At the end of a fixed Ø50 pivot pin, a swinging housing runs on a spherical roller bearing. This part keeps the bearing on the pin and gives the outer seal something to run on. Measure from the pin's end face.
- Pin: two M10 threads, 28 mm apart.
- Bearing: inner ring of 50 mm bore, whose outer face lies 20.5 mm behind the pin's end.
- Seal: 60 × 90 × 7, from 2 to 9 mm behind the pin's end, in the housing's Ø90 bore.
- Housing: its face stands 1 mm beyond the pin's end and swings through 27°.
- The 48 kN radial load goes through the bearing, not through this part.
- Exposed to water, dust and weld spatter; 1,000 a year.

One turned cup does both jobs. Its skirt slips over the pin and presses on the bearing's inner ring, and its Ø60 outside is the seal's track. The skirt's wall is 4.9 mm.

The socket is 21 mm deep, 0.5 mm more than the pin stands out of the bearing. The two M10 screws therefore clamp the ring, and the cap doesn't bottom on the pin. The end wall under their heads is 6.5 mm. That is too thin for the full torque of grade 12.9 screws: at 80 N·m the two pull with some 80 kN, which puts about 1,000 MPa into a wall that yields near 300. Tighten them to 15 N·m only, which gives 15 kN and about 190 MPa, and set them in thread-locking adhesive.

A Ø84 rim would cover most of the housing's Ø90 bore, but leave a ring 3 mm wide open, through which spatter reaches the seal. The rim is therefore Ø100, so that it overlaps the housing's face, which runs out to Ø110, by 5 mm all round. It sits 1 mm clear of the housing's face, so nothing rubs as that swings.

C45 gives a firm seal track. Zinc protects the cap from water, except where the seal's lip rubs it off; grease packed between seal and rim at assembly keeps rust away there. Everything is turned apart from the two screw holes.

CAD program (build123d, mm):

```python
"""Pivot cap. Z points out of the pin's end; z = 0 is the middle of the bearing, and the pin's end face lies at z = 32."""

import math
from dataclasses import dataclass, field
from functools import cache
from build123d import *

STOCK = 3  # machining stock on castings
LEAD_IN = 0.8
PITCH = {3: 0.5, 4: 0.7, 5: 0.8, 6: 1, 8: 1.25, 10: 1.5, 12: 1.75, 16: 2, 20: 2.5, 24: 3}
CLEARANCE = {3: 3.4, 4: 4.5, 5: 5.5, 6: 6.6, 8: 9, 10: 11, 12: 13.5, 16: 17.5, 24: 26}
WAYS = {"+X": (1, 0, 0), "-X": (-1, 0, 0), "+Y": (0, 1, 0), "-Y": (0, -1, 0), "+Z": (0, 0, 1), "-Z": (0, 0, -1)}
CUT = Mode.SUBTRACT


def spot(axis, u, v, h):
    """The point at h along an axis; (u, v) are the other two coordinates, in the order x, y, z."""
    return Vector({"X": (h, u, v), "Y": (u, h, v), "Z": (u, v, h)}[axis[-1]])


def polar(radius, angle, centre=(0, 0)):
    return centre[0] + radius * math.cos(math.radians(angle)), centre[1] + radius * math.sin(math.radians(angle))


def contour(points):
    """A closed outline as (start, middle of an arc or None, end). A third number rounds that corner; a negative one chamfers it."""
    ends = []
    for before, here, after in zip([points[-1], *points], points, [*points[1:], points[0]]):
        p, size = Vector(here[:2]), here[2] if len(here) > 2 else 0
        a, b = (Vector(before[:2]) - p).normalized(), (Vector(after[:2]) - p).normalized()
        half = math.radians(a.get_angle(b)) / 2
        run = size / math.tan(half) if size > 0 else -size
        ends.append((p + a * run, p + (a + b).normalized() * (size / math.sin(half) - size) if size > 0 else None, p + b * run))
    parts = [part for here, after in zip(ends, [*ends[1:], ends[0]]) for part in (here, (here[2], None, after[0]))]
    return [part for part in parts if (part[0] - part[2]).length > 1e-6]


def sketch(points, place):
    """The face inside an outline; place(u, v) says where its points lie."""
    edges = [Edge.make_line(place(a.X, a.Y), place(b.X, b.Y)) if m is None else Edge.make_three_point_arc(*(place(p.X, p.Y) for p in (a, m, b))) for a, m, b in contour(points)]
    return Face(Wire(edges))


def spun(profile, axis="Z", centre=(0, 0), first=0, angle=360):
    """A profile of (radius, height) revolved about an axis."""
    face = sketch(profile, lambda r, h: spot(axis, *polar(r, first, centre), h))
    return Solid.revolve(face, angle, Axis(spot(axis, *centre, 0), WAYS["-Y" if axis == "Y" else "+" + axis]))


@dataclass
class Holes:
    """Like holes that open toward `way` at `level`. d is the thread's size if tapped; sink is a counterbore (diameter, depth)."""
    way: str
    level: float
    points: list
    d: float
    depth: float
    tap: bool = False
    through: bool = False
    ream: bool = False
    sink: tuple = (0, 0)
    above: float = 0  # how far metal stands over the level beside a counterbore
    fine: float = 0  # the pitch of a fine thread
    frame: Location = field(default_factory=Location)

    @property
    def pitch(self):
        return self.fine or PITCH[self.d]

    def places(self, lift=0):
        """A place in each hole where a screw's head bears, with z pointing out of it."""
        out = Vector(WAYS[self.way])
        return [self.frame * Plane(spot(self.way, u, v, self.level) + out * (lift - self.sink[1]), z_dir=out).location for u, v in self.points]

    def solids(self):
        r, (wide, sunk) = self.d / 2, self.sink
        depth = self.depth - sunk
        mouth = [(0, sunk + self.above), (wide / 2, sunk + self.above), (wide / 2, 0), (r, 0)] if wide else [(0, self.above), (r, self.above)]
        core = (self.d - self.pitch) / 2 if self.tap else r
        deeper = depth + 2 * self.pitch if self.tap else depth + 1.5 * self.ream
        floor = [(0, -depth)] if self.through else [(core, -depth), (core, -deeper), (0, -deeper - 0.6 * core * (not self.ream))]
        one = spun(list(dict.fromkeys([*mouth, (r, -depth), *floor])))
        return [one.moved(at) for at in self.places()]

    def threads(self):
        return [{"male": False, "d": self.d, "pitch": self.pitch, "from": list(at.position), "to": list((at * Pos(0, 0, self.sink[1] - self.depth)).position)} for at in self.places()]


@dataclass
class Seat:
    """A machined round floor at `level` that looks toward `way`. With `deep` it is a bore with a lead-in; inside `free` there is no metal to cut."""
    way: str
    level: float
    d: float
    deep: float = 0
    free: float = 0
    centre: tuple = (0, 0)
    name: str = "face"
    lead: float = LEAD_IN

    def solid(self, stock=0):
        r, up = self.d / 2, 1 if self.way[0] == "+" else -1
        if stock and self.deep:
            shape = [(0, stock), (r - stock, stock), (r - stock, self.deep + 2 * stock), (0, self.deep + 2 * stock)]
        elif self.deep:
            shape = list(dict.fromkeys([(0, 0), (r, 0), (r, self.deep - self.lead), (r + self.lead, self.deep), (0, self.deep)]))
        else:
            shape = [(0, 0), (r, 0), (r, STOCK + 1), (0, STOCK + 1)]
        return spun([(x, self.level + up * h) for x, h in shape], self.way[1], self.centre)


def machine(seats=(), holes=()):
    for seat in seats:
        add(seat.solid(), mode=CUT)
    for group in holes:
        add(group.solids(), mode=CUT)


def bolt_holes(way, level, points, size, depth, **more):
    return Holes(way, level, points, CLEARANCE[size], depth, through=True, **more)


@dataclass
class Turned:
    """A round piece along Z. outside runs upward and bore downward, as (radius, z); a third number below zero chamfers that corner."""
    outside: list
    bore: list = field(default_factory=list)

    def solid(self):
        return spun(self.outside + (self.bore or [(0, self.outside[-1][1]), (0, self.outside[0][1])]))


def turned(blank, holes=(), seats=()):
    with BuildPart() as piece:
        add(blank.solid())
        machine(seats, holes)
    return piece.part


PIVOT_SCREWS = [(14, 0), (-14, 0)]
PIVOT_CAP = Turned([(30, 11.5, -0.5), (30, 34), (50, 34), (50, 39, -0.8)])  # the rim overlaps the housing's face round its bore of 90, and keeps spatter off the seal
PIVOT_CAP_SOCKET = Seat("-Z", 32.5, 50.2, 21, name="socket of the pin")
PIVOT_CAP_HOLES = bolt_holes("+Z", 39, PIVOT_SCREWS, 10, 6.5)  # tighten the screws to 15 Nm only: their full torque would bend the end wall


@cache
def make_pivot_cap():
    return turned(PIVOT_CAP, [PIVOT_CAP_HOLES], [PIVOT_CAP_SOCKET])


result = make_pivot_cap()
```
